Between two hardened tracks of a slide runs a row of 8 mm steel balls. This part spaces them.

- Carry at least eight balls, and more if they fit.
- The track faces are 3 mm apart, with the ball centres midway.
- Above and below, the neighbours lie 6.5 mm from the ball centres.
- At full stroke, end plates leave 76.5 mm of length, and 74 mm when a hard stop squeezes the slide's buffer by its full 2.5 mm. They push the part back if it has crept.
- It travels 40 mm at up to 0.4 m/s, in grease, at 5 to 50 °C, and carries none of the slide's load.
- The loaded row is slid in from one end at assembly, so no ball may drop out. Each must still turn freely.
- 3,000 a year.

Balls that snap in and then turn freely need a springy, slippery material and a lip on both faces. Acetal gives both, and moulding forms every pocket at once.

The pockets are 8.2 mm wide at 9 mm pitch, which leaves 0.8 mm webs. Eight of them make a cage 72.8 mm long, with 3.7 mm to spare at full stroke and still 1.2 mm on a fully squeezed buffer. A ninth would need 81.8 mm and would be pinched.

At 2.5 mm thick the cage has 0.25 mm of air to each track face. The lips narrow each pocket to 7.8 mm. An 8 mm ball has to spring past that, but once centred it measures only about 7.7 mm at the lip and runs free.

The height is 11.4 mm, 0.8 mm clear above and below. Corners of 1 mm radius help it enter the tracks, and 0.6° of draft on the outer edge releases it from the mould.

The model, in build123d:

```python
"""Cage. Each pocket has a lip on both faces: its ball snaps in and stays, and turns freely.

Drawn lying flat: one track-side face is z = 0, the ball centres are at z = 1.25, and the height runs along y.
"""

from build123d import *

BALL_PITCH = 9
BALLS = 8
CAGE_L, CAGE_H, CAGE_T, CAGE_POCKET, CAGE_R, CAGE_DRAFT = 72.8, 11.4, 2.5, 8.2, 1, 0.6
CAGE_LIP_D, CAGE_LIP, CAGE_RAMP = 7.8, 0.15, 0.65
POCKET_X = [(k - (BALLS - 1) / 2) * BALL_PITCH for k in range(BALLS)]


def outline(plane, points):
    """A closed outline on a plane."""
    with BuildSketch(plane) as sketch:
        with BuildLine():
            Polyline(*points, close=True)
        make_face()
    return sketch.sketch


def turned(points):
    """The half section of a round piece, from (diameter, z) corners."""
    return outline(Plane.XZ, [(d / 2, z) for d, z in points])


half = [(CAGE_LIP_D, 0), (CAGE_LIP_D, CAGE_LIP), (CAGE_POCKET, CAGE_LIP + CAGE_RAMP)]
with BuildPart() as pocket:
    revolve(turned([(0, 0), *half, *[(d, CAGE_T - z) for d, z in reversed(half)], (0, CAGE_T)]), Axis.Z)
with BuildPart() as cage:
    with BuildSketch():
        RectangleRounded(CAGE_L, CAGE_H, CAGE_R)
    extrude(amount=CAGE_T, taper=CAGE_DRAFT)
    with Locations(*[(x, 0) for x in POCKET_X]):
        add(pocket.part, mode=Mode.SUBTRACT)

result = cage.part
```
